This part joins the two side frames of a walking robot and houses its electronics. Datum: midway between the sides at shaft height; x across, y along, z up, in mm.

- Side plates: flat inner faces at x ±66, ends at y ±216.4. Holes: 3.4 at y ±50 and ±150, z -41; 2.9 at y ±213, z ±42, where 4 mm struts run across.
- Two motors, 32 across, lie crosswise at y ±190, z 0.
- The lid's seal presses down at z 52, 199 to 203 from the middle at both ends.
- Battery, charger and controller stand on the bottom, which stays above z -52. The controller has four M3 press-in standoffs, 102 x 90 apart about y 102; the charger two M3 studs, 70 apart along y about y -108; the battery's strap two M3 screws at x ±47, y 0.
- The rear, at +y, carries a 16 mm stop button, a 19 x 12.7 switch, an 8 mm socket and a 12 mm vent.

One foot, at x 190, z -173, pushes up with 90 N and inward with 25 N. Outdoors, splash-proof. Ten a year.

Ten boxes a year justify no tooling, so I cut one blank of 1 mm 5052 by laser and fold it; this alloy takes a 1 mm inside radius. It is anodised for outdoor use.

Floor and end walls form a tub. The walls' outer faces are at y ±208, which leaves 1 mm beside the motors and 3 mm to the struts. Lips 11 mm wide turn inward at the top to carry the seal.

Flanges along the floor rise to z -36 and take clinch nuts in 4.2 mm holes. Flanges on the end walls turn outward to the plates' ends and carry the strut holes. Taken about the upper fixings, the foot's lift pulls the lower ones with 90 x 124 / 83 = 134 N, shared by several screws. The inward push, when it acts, takes 25 x 215 / 83 = 65 N off that.

Reliefs at the flange ends keep the bends from tearing into each other. The corners stay open for sealant, which saves welding.

The part in CadQuery (millimetres):

```python
"""Centre box."""

import cadquery as cq

BODY_L = 440
BODY_H = 104
BOX_W = 66
COVER_WALL = 1.6
WALL_Y, FLOOR_V, SHEET, BEND_R = 208, -48, 1, 1  # both end walls, floor, and the sheet's thickness and inside radius
ROD_U = 213
ROD_V = 42
ROD_HOLE = 2.9
BAND_T = 3
BAND_SQUEEZE = 1
PLATE_L = BODY_L - 2 * (COVER_WALL + BAND_T - BAND_SQUEEZE)
CLEAR3 = 3.4
TOP_FLANGE, FLOOR_FLANGE_U, FLOOR_FLANGE_V, WALL_FLANGE_V, RELIEF, BOX_PLAY = 11, 188, -36, 45.5, 1, 0.2
CLINCH_U, CLINCH_V, CLINCH_HOLE = (-150, -50, 50, 150), -41, 4.2
STOP_AT, SWITCH_AT, JACK_AT, VENT_AT = (0, 27), (40, 28), (-40, 28), (0, -29)  # x, z on the rear wall
STOP_HOLE, SWITCH_HOLE, JACK_HOLE, VENT_HOLE = 16.2, (19.2, 12.9), 8.2, 12.2
STRAP_SCREW_X = 47
BOARD_Y = 102
BOARD_HOLES = (102, 90)
CHARGER_EARS = 70
CHARGER_Y = -108


def corners(x, y):
    return [(i * x / 2, j * y / 2) for j in (-1, 1) for i in (-1, 1)]


RODS = corners(2 * ROD_U, 2 * ROD_V)
STANDOFFS = [(x, BOARD_Y + y) for x, y in corners(*BOARD_HOLES)]
STRAP_SCREWS = [(-STRAP_SCREW_X, 0), (STRAP_SCREW_X, 0)]
FLOOR_STUDS = [(0, CHARGER_Y + s * CHARGER_EARS / 2) for s in (-1, 1)]

t, bend = SHEET, SHEET + BEND_R


def holes(places, diameter, z, depth):
    """Holes along z, from z upward."""
    return cq.Workplane(origin=(0, 0, z)).pushPoints(places).circle(diameter / 2).extrude(depth)


def channel(plane, low, high, length):
    """Bent channel as wide as the box, its web at low and its flanges up to high, length each way."""
    return (
        cq.Workplane(plane)
        .moveTo(-BOX_W, high)
        .lineTo(-BOX_W, low + bend)
        .tangentArcPoint((bend - BOX_W, low), relative=False)
        .lineTo(BOX_W - bend, low)
        .tangentArcPoint((BOX_W, low + bend), relative=False)
        .lineTo(BOX_W, high)
        .lineTo(BOX_W - t, high)
        .lineTo(BOX_W - t, low + bend)
        .tangentArcPoint((BOX_W - bend, low + t), relative=False)
        .lineTo(bend - BOX_W, low + t)
        .tangentArcPoint((t - BOX_W, low + bend), relative=False)
        .lineTo(t - BOX_W, high)
        .close()
        .extrude(length, both=True)
    )


floor_flanges = channel("XZ", FLOOR_V, FLOOR_FLANGE_V, FLOOR_FLANGE_U)
wall_flanges = channel("XY", WALL_Y - t, PLATE_L / 2, WALL_FLANGE_V)

box = (
    cq.Workplane(origin=(0, 0, FLOOR_V))
    .box(2 * (BOX_W - BOX_PLAY), 2 * WALL_Y, BODY_H / 2 - FLOOR_V, centered=(True, True, False))
    .edges("|X")
    .fillet(bend)
    .faces("<X or >X")
    .shell(-t)
    .cut(cq.Workplane(origin=(0, 0, BODY_H / 2)).box(2 * BOX_W, 2 * (WALL_Y - TOP_FLANGE), 4 * t))
)

# the strip is cut back where the flanges bend, with a relief at their ends
box = (
    box.cut(
        cq.Workplane(origin=(0, 0, FLOOR_V))
        .pushPoints([(-BOX_W, 0), (BOX_W, 0)])
        .box(2 * bend, 2 * (FLOOR_FLANGE_U + RELIEF), 4 * t)
    )
    .cut(
        cq.Workplane()
        .pushPoints(corners(2 * BOX_W, 2 * WALL_Y))
        .box(2 * bend, 4 * bend, 2 * (WALL_FLANGE_V + RELIEF))
    )
    .cut(
        cq.Workplane(origin=(0, 0, FLOOR_V))
        .pushPoints(corners(2 * BOX_W, 2 * WALL_Y))
        .box(2 * bend, 2 * bend, 2 * bend)
    )
    .union(floor_flanges)
    .union(wall_flanges)
    .union(wall_flanges.rotate((0, 0, 0), (0, 0, 1), 180))
)

side_holes = (
    cq.Workplane("YZ")
    .pushPoints(RODS)
    .circle(ROD_HOLE / 2)
    .extrude(BOX_W, both=True)
    .pushPoints([(u, CLINCH_V) for u in CLINCH_U])
    .circle(CLINCH_HOLE / 2)
    .extrude(BOX_W, both=True)
)
box = (
    box.cut(side_holes)
    .cut(holes(STANDOFFS, CLINCH_HOLE, FLOOR_V, t))
    .cut(holes(FLOOR_STUDS, 3, FLOOR_V, t))
    .cut(holes(STRAP_SCREWS, CLEAR3, FLOOR_V, t))
)

rear = cq.Workplane("XZ", origin=(0, WALL_Y, 0))
for place, diameter in ((STOP_AT, STOP_HOLE), (JACK_AT, JACK_HOLE), (VENT_AT, VENT_HOLE)):
    box = box.cut(rear.pushPoints([place]).circle(diameter / 2).extrude(t))
box = box.cut(rear.pushPoints([SWITCH_AT]).rect(*SWITCH_HOLE).extrude(t))

result = box
```
